At the free end of a linear module, this part holds the far bearing of a ball screw, keeps it sprung toward the thread and stops the carriage at the end of its travel. The datum is the screw axis at the profile's end face. The profile is 40 mm wide, from 47 to 23 mm below the axis, with M4 threads at ±10, 37 below, and 3.02 mm reamed holes at ±16.5, 36.5 below. The bearing, 22 mm across and 7 wide, stands 1.5 mm out of the end face toward the thread. Behind it go two disc springs of 20 mm diameter, each 0.85 mm high when they press with 350 N, and the 7.5 mm screw tip reaches 9 mm past the face. A stalled motor pushes outward with 710 N, and the bearing may then give way by no more than 0.2 mm. The yearly need is 900.

The bearing seat has to line up with the profile, so the outline, seat and dowel holes are milled from the inner face in one set-up. The plate is 6061-T6, 40 x 60 x 10 mm.

The 22.01 mm seat lets the bearing slide. It is 5.7 mm deep while the bearing enters 5.5 mm, so a stalled screw moves 0.2 mm and then lands on the shoulder. Below the shoulder a 20.2 mm recess holds the springs. Its floor lies 7.2 mm deep, which leaves 1.7 mm for the two of them. A 10 mm hole clears the screw's tip.

Two dowels locate the plate and two M4 screws hold it, their heads sunk in the outer face. The load is greatest when the motor stalls with the carriage against the plate: the carriage pushes with 710 N while the springs still press with 350 N. That bends it most at the line of the M4 screws: 1060 × 37 = 39,200 N mm. With counterbores and dowel holes taken off the full thickness, 18 mm of width remains, a modulus of 300 mm³. That gives 131 MPa, well under the alloy's yield of about 240.

The part in FreeCAD (millimetres):

```python
"""End plate. z = 0 lies against the profile; springs and bearing go in from that side."""

import FreeCAD as App
import Part
from FreeCAD import Vector

M4_CLEAR, M4_CBORE = 4.5, 8
LEAD_IN, SMALL_LEAD_IN = 0.5, 0.3  # chamfers at the mouths of the bearing seat, and of the spring recess and dowel holes
DOWEL_D, DOWEL_L, DOWEL_CORE, DOWEL_CHIP_ROOM = 3, 8, 2.8, 1
DOWEL_PRESS_D = DOWEL_D - 0.01
PLATE_DOWEL_X = 16.5
PLATE_DOWEL_Y = 10.5
PROFILE_W = 40
FLOOR = 14
PORT_X = 10
PORT_Y = 10
GUIDE_H = 13
CARRIAGE_H = 40
AXIS = FLOOR + GUIDE_H + CARRIAGE_H / 2  # screw centre above the profile's underside
PLATE_T, PLATE_R, PLATE_CBORE = 10, 2, 4.5
END_H = 60
BEARING_D = 22
BEARING_W = 7
BEARING_PROUD = 1.5
SEAT_D, SEAT_L = BEARING_D + 0.01, BEARING_W - BEARING_PROUD  # H7, a push fit
JOURNAL_PASS_D = 10
DISC_D = 20
DISC_FITTED = 0.85
DISC_SEAT_D, DISC_SEAT_L = DISC_D + 0.2, SEAT_L + 2 * DISC_FITTED
BEARING_FLOAT = 0.2  # at a stall the far bearing lands on a shoulder, before the springs are flat


def seat(d, depth, lead_in=LEAD_IN, at=Vector(0, 0, 0)):
    """A bore with its lead-in, down from the given point."""
    bore = Part.makeCylinder(d / 2, depth, at - Vector(0, 0, depth))
    mouth = Part.makeCone(d / 2, d / 2 + lead_in, lead_in, at - Vector(0, 0, lead_in))
    return bore.fuse(mouth)


def dowel_hole(at):
    """A blind reamed hole that grips half a dowel, down from the given point."""
    depth = DOWEL_L / 2 + DOWEL_CHIP_ROOM
    core = Part.makeCylinder(DOWEL_CORE / 2, depth, at - Vector(0, 0, depth))
    return seat(DOWEL_PRESS_D, DOWEL_L / 2, SMALL_LEAD_IN, at).fuse(core)


PORTS = [(-PORT_X, PORT_Y - AXIS), (PORT_X, PORT_Y - AXIS)]
PLATE_DOWELS = [(s * PLATE_DOWEL_X, PLATE_DOWEL_Y - AXIS) for s in (-1, 1)]


def plate_outline(width, height):
    """An upright plate that stands level with the profile's underside; the origin is on the screw."""
    x, bottom, top = width / 2, -AXIS, height - AXIS
    up = Vector(0, 0, 1)
    edges = [
        Part.makeLine(Vector(-x, bottom, 0), Vector(x, bottom, 0)),
        Part.makeLine(Vector(x, bottom, 0), Vector(x, top - PLATE_R, 0)),
        Part.makeCircle(PLATE_R, Vector(x - PLATE_R, top - PLATE_R, 0), up, 0, 90),
        Part.makeLine(Vector(x - PLATE_R, top, 0), Vector(-x + PLATE_R, top, 0)),
        Part.makeCircle(PLATE_R, Vector(-x + PLATE_R, top - PLATE_R, 0), up, 90, 180),
        Part.makeLine(Vector(-x, top - PLATE_R, 0), Vector(-x, bottom, 0)),
    ]
    return Part.Face(Part.Wire(edges))


outline = plate_outline(PROFILE_W, END_H)
part = outline.extrude(Vector(0, 0, -PLATE_T))
part = part.cut(seat(SEAT_D, SEAT_L + BEARING_FLOAT))  # for a 708A bearing
part = part.cut(seat(DISC_SEAT_D, DISC_SEAT_L - SEAT_L - BEARING_FLOAT, SMALL_LEAD_IN,
                     Vector(0, 0, -SEAT_L - BEARING_FLOAT)))
part = part.cut(Part.makeCylinder(JOURNAL_PASS_D / 2, PLATE_T + 2, Vector(0, 0, -PLATE_T - 1)))
for x, y in PLATE_DOWELS:
    part = part.cut(dowel_hole(Vector(x, y, 0)))
for x, y in PORTS:
    part = part.cut(Part.makeCylinder(M4_CLEAR / 2, PLATE_T + 2, Vector(x, y, -PLATE_T - 1)))
    part = part.cut(Part.makeCylinder(M4_CBORE / 2, PLATE_CBORE, Vector(x, y, -PLATE_T)))

result = part.removeSplitter()
Part.show(result)
```
